- Keeps the handle of a gumball machine from turning back during a sale, and at the end presses it home down a ramp on the ratchet.
- Datum: the pawl's pivot, a zinc post 7 mm thick and 1.7 mm high between a shoulder and a 12 mm washer.
- Ratchet: zinc, 4 mm thick, its axis 20 mm to the left of the pivot and 17.5 mm below. Root radius 14.5 mm, small teeth to 17, long teeth to 18. The pawl meets it straight above its axis; turning back moves the teeth toward the pivot.
- Spring: 5.5 mm outside, 4.1 inside, pressing down with 11 N, 16 mm left of the pivot, its foot 4.5 mm above it. It must not slip off during assembly.
- Load: 4 N m backward on the ratchet, about 250 N at the tooth.
- 50 sales a day for ten years, oiled. 20,000 a year.

The nose clicks over teeth at every sale, so it needs a hard skin on a tough core: steel 16MnCr5, blanked from 1.5 mm sheet and case-hardened. That thickness leaves 0.2 mm of play on the post.

The nose lies 20 mm from the pivot, and the backward load runs along the pawl into the post. On a small tooth it is 250 / (2.5 x 1.5) = 67 MPa, which the zinc stands. It also bends the pawl, for it passes 4.4 mm below the middle of the neck beside the tang. The neck is 3.7 mm high there: 250 x 4.4 / (1.5 x 3.7² / 6) = 320 MPa, and 250 / (1.5 x 3.7) = 45 MPa of plain pressure make it about 370. The hardened steel stands that, as even its core yields only at about 600 MPa. The spring's 11 N become 11 x 16 / 20 = 9 N at the nose. Climbing the 3.5 mm from root to long tooth swings the pawl about 10 degrees.

The eye is 12 mm across round a 7.2 mm hole. The web of 2.4 mm is wider than the sheet is thick, as blanking wants.

A tang, 2.6 mm wide and 6 mm long, stands up inside the spring. Pawl and spring go in together, and the spring can't jump off.

The model, in OpenSCAD:

```openscad
// Pawl.

$fn = 96;

PAWL_ARM = 20;
PAWL_RISE = 3;
PAWL_T = 1.5;
PAWL_HOLE = 7.2;
PAWL_SEAT = [-16, 4.5];

eps = 0.01;

function unit(v) = v / norm(v);

// arc of radius r that rounds the corner p between its neighbours a and b
function rounded(a, p, b, r) =
    let (
        u = unit(a - p),
        v = unit(b - p),
        angle = acos(u * v),
        centre = p + unit(u + v) * r / sin(angle / 2),
        from = p + u * r / tan(angle / 2) - centre,
        start = atan2(from[1], from[0]),
        sweep = sign(cross(-u, v)) * (180 - angle),
        steps = ceil($fn * abs(sweep) / 360)
    )
    [for (i = [0 : steps])
        centre + r * [cos(start + sweep * i / steps), sin(start + sweep * i / steps)]];

module prism(corners, height) {  // corners are [x, y, radius]
    n = len(corners);
    xy = [for (c = corners) [c[0], c[1]]];
    linear_extrude(height)
        polygon([
            for (i = [0 : n - 1])
                each rounded(xy[(i + n - 1) % n], xy[i], xy[(i + 1) % n], corners[i][2])
        ]);
}

function pawl_outline() =
    let (x = PAWL_SEAT[0], y = PAWL_SEAT[1], half = 1.3, tang = 6, eye = 6)
    [
        [-PAWL_ARM - 0.3, -PAWL_RISE - 0.95, 0.5],
        [3.6 - PAWL_ARM, 1.3, 1],
        [-8, -1, 3],
        [-3.5, -eye, 5],
        [eye, -eye, 5.5],
        [eye, eye, 5.5],
        [-3.5, eye, 5],
        [x + 5, y, 2],
        [x + half, y, 0.3],
        [x + half, y + tang, 0.8],
        [x - half, y + tang, 0.8],
        [x - half, y, 0.3],
        [-PAWL_ARM, y, 1]
    ];

module pawl() {
    difference() {
        prism(pawl_outline(), PAWL_T);
        translate([0, 0, -eps])
            cylinder(d = PAWL_HOLE, h = PAWL_T + 2 * eps);
    }
}

pawl();
```
